- Carries the valves and instruments of a benchtop oven. Datum: the centre of its visible field, 90 x 346 mm; x to the right, y up.
- Two valves at x ±21, y 134: M12 necks, each clamped by a 17 mm hexagon at 8 N m.
- Gauge, 50 mm body: 0, 78.
- Two controls, cut-outs 45 x 45 mm: 0, −2 and 0, −125.
- Switch, 11 x 30 mm: −14, −65. Lamp, 10 mm: 14, −65. Both snap into 1.25 mm total, of which a label film takes 0.25 mm.
- Earth, as the panel carries mains units: a large-flange M4 x 10 weld stud on the back at 0, −165, for a ring terminal.
- Right: a partition at x 45, with screw holes 32 mm behind the panel at y −158, 38 and 112.
- Left: the case wall's inner face at x −58. Screws come through it 11 mm behind the panel, at y ±177 and ±120. A service hatch in it starts 24 mm behind the panel.
- Height inside the case: 372 mm.
- 400 a year.

Thickness is settled by the snap-in switch and lamp: 1.25 mm less the film leaves 1 mm. The panel is DC01 sheet of that gauge, laser-cut so that all seven openings sit true to each other, then bent and powder-coated. The earth stud is a part of its own and not in the program. It is welded on before the coat, with its thread and flange masked, so that the earth wire's ring meets bare metal.

It is a channel, 103 mm wide and 368 mm high, with 2 mm to spare at top and bottom. The flanges stiffen it lengthwise and fix it on both sides. The left one is 20 mm deep, with four 2.6 mm pilot holes for the screws that come through the case.

The right flange is 42 mm deep. Its three screws sit 32 mm back, 8 mm past the hatch's front edge, where a screwdriver from the left can reach them. On a 20 mm flange they would be hidden behind the case wall.

The valve holes are 12.4 mm. At 8 N m a neck clamps with about 8 / (0.2 × 0.012) = 3300 N. Over the hexagon's 129 mm² that is 26 MPa, which the steel bears without denting.

The part in FreeCAD (millimetres):

```python
"""Control panel."""

import math

import FreeCAD as App
import Part
from FreeCAD import Vector

SKIN = 1
HALF = 178
FLANGE, SCREW_LINE = 20, 11
BAY_LEFT, RIM = -282, 14
PANEL_X, PANEL_H = (BAY_LEFT + RIM - HALF) / 2, 368
PANEL_LEFT, PANEL_RIGHT, PANEL_FLANGE = BAY_LEFT + SKIN - PANEL_X, -HALF - PANEL_X, 42
CLEAR_TAPPING = 4.2
PILOT = 2.6
VALVE_X = 21
VALVE_Y = 134
GAUGE_Y = 78
GAUGE_D = 50
BONNET_THREAD = 12
DIN = (45, 45, 80)
SWITCH_CUT = (11, 30, 20)
LAMP_CUT = (10, 10, 24)
VALVES = [Vector(x, VALVE_Y, 0) for x in (VALVE_X, -VALVE_X)]
GAUGE, CONTROLLER, LIMIT = (Vector(0, y, 0) for y in (GAUGE_Y, -2, -125))
SWITCH, LAMP = (Vector(x, -65, 0) for x in (-14, 14))
PANEL_HOLES = [Vector(PANEL_RIGHT, y, -32) for y in (-158, 38, 112)]
CASE_HOLES, COVER_HOLES = ([Vector(PANEL_LEFT, s * y, -SCREW_LINE) for s in (-1, 1)] for y in (177, 120))


def pierce(sheet, places, inward, d):
    """Holes through the sheet at these places on its outer face."""
    return sheet.cut([Part.makeCylinder(d / 2, 3 * SKIN, p - inward * SKIN, inward) for p in places])


def bay_channel():
    """The bent channel with the screw holes in its flanges, before the openings are cut."""
    y = -PANEL_H / 2
    inner, outer = SKIN, 2 * SKIN
    left, right = PANEL_LEFT + outer, PANEL_RIGHT - outer  # bend centres

    def line(x0, z0, x1, z1):
        return Part.LineSegment(Vector(x0, y, z0), Vector(x1, y, z1)).toShape()

    def bend(x, side, r):
        k = r * math.sqrt(0.5)
        return Part.Arc(
            Vector(x + side * r, y, -outer),
            Vector(x + side * k, y, -outer + k),
            Vector(x, y, -outer + r),
        ).toShape()

    section = Part.Face(Part.Wire([
        line(PANEL_RIGHT, -PANEL_FLANGE, PANEL_RIGHT, -outer),
        bend(right, 1, outer),
        line(right, 0, left, 0),
        bend(left, -1, outer),
        line(PANEL_LEFT, -outer, PANEL_LEFT, -FLANGE),
        line(PANEL_LEFT, -FLANGE, PANEL_LEFT + SKIN, -FLANGE),
        line(PANEL_LEFT + SKIN, -FLANGE, PANEL_LEFT + SKIN, -outer),
        bend(left, -1, inner),
        line(left, -SKIN, right, -SKIN),
        bend(right, 1, inner),
        line(PANEL_RIGHT - SKIN, -outer, PANEL_RIGHT - SKIN, -PANEL_FLANGE),
        line(PANEL_RIGHT - SKIN, -PANEL_FLANGE, PANEL_RIGHT, -PANEL_FLANGE),
    ]))
    channel = section.extrude(Vector(0, PANEL_H, 0))
    channel = pierce(channel, PANEL_HOLES, Vector(-1, 0, 0), CLEAR_TAPPING)
    return pierce(channel, CASE_HOLES + COVER_HOLES, Vector(1, 0, 0), PILOT)


def instrument_holes(sheet, valve_hole, clear=0):
    back = Vector(0, 0, -1)
    sheet = pierce(sheet, VALVES, back, valve_hole)
    sheet = pierce(sheet, [GAUGE], back, GAUGE_D + 0.5)
    sheet = pierce(sheet, [LAMP], back, LAMP_CUT[0] + clear)
    for place, (w, h, _) in ((CONTROLLER, DIN), (LIMIT, DIN), (SWITCH, SWITCH_CUT)):
        w, h = w + clear, h + clear
        sheet = sheet.cut(Part.makeBox(w, h, 3 * SKIN, place - Vector(w / 2, h / 2, 2 * SKIN)))
    return sheet


panel = instrument_holes(bay_channel(), BONNET_THREAD + 0.4)

result = panel
Part.show(result)
```
